Each power terminal has a cage with an M8 thread, and a screw that drives a pressure plate onto the conductor. Design the screw, 16,000 a year.

Heights are from the copper bar that the conductor lies on. The plate is 2.5 mm thick, with a 4.2 mm hole countersunk 90° to 6.2 mm on the conductor side. It must lift with the screw but not turn, and nothing may stand out of its face. The plate's back is at 10.3 mm on a 35 mm² ferrule, 12 mm when opened for a cable, and 4.5 mm on a 1.5 mm² wire alone. The cage's thread is 8 mm long. It floats, and starts between 13.7 and 21.5 mm; with the small wire alone it starts at 21.5 mm.

A fixed cover lies at 37.5 mm, with a 5.5 mm hole for the tool. Tightening torque is 6 N·m. Indoors, zinc-plated neighbours.

The tool hole is only 5.5 mm wide, so the drive has to be internal: a 4 mm hexagon socket, 4.5 mm deep, whose key measures 4.6 mm over its corners.

The screw is cold headed from 23MnB4 with its M8 thread rolled, then zinc plated. It is threaded over its whole 22 mm. Opened for a cable it ends at 34 mm, 3.5 mm under the cover. On the small wire alone it still engages 5 mm, four turns; on a 35 mm² ferrule the full 8 mm.

At the end a 4 mm pivot passes through the plate. Once assembled it is spread to 5.7 mm inside the countersink and stops 0.2 mm below the plate's face. The plate follows the screw back but stays free to stand still. The clamping force goes through the flat shoulder, not the pivot: 6 N·m gives about 3.75 kN, or about 194 MPa on the ring between 4.2 mm and the thread's root at 6.5 mm.

The model, in OpenSCAD:

```openscad
// Lug screw. M8 socket screw; its pivot is spread in the pressure plate, which lifts with it but doesn't turn.
// Z = 0 is the shoulder, on the plate's back, not the copper bar; Z points to the tool.

$fn = 96;

JAW_T = 2.5;
LUG_SCREW_L = 22;
LUG_KEY = 4;
LUG_SOCKET = 4.5;
PIVOT_D = 4;

pivot = PIVOT_D / 2;
eps = 0.01;

difference() {
    rotate_extrude()
        polygon([
            [0, 0.2 - JAW_T],
            [pivot + 0.85, 0.2 - JAW_T],
            [pivot, 1.05 - JAW_T],
            [pivot, 0],
            [4, 0],
            [4, LUG_SCREW_L],
            [0, LUG_SCREW_L]
        ]);
    translate([0, 0, LUG_SCREW_L - LUG_SOCKET])
        cylinder(h = LUG_SOCKET + eps, r = LUG_KEY / 2 / cos(30), $fn = 6);
}
```
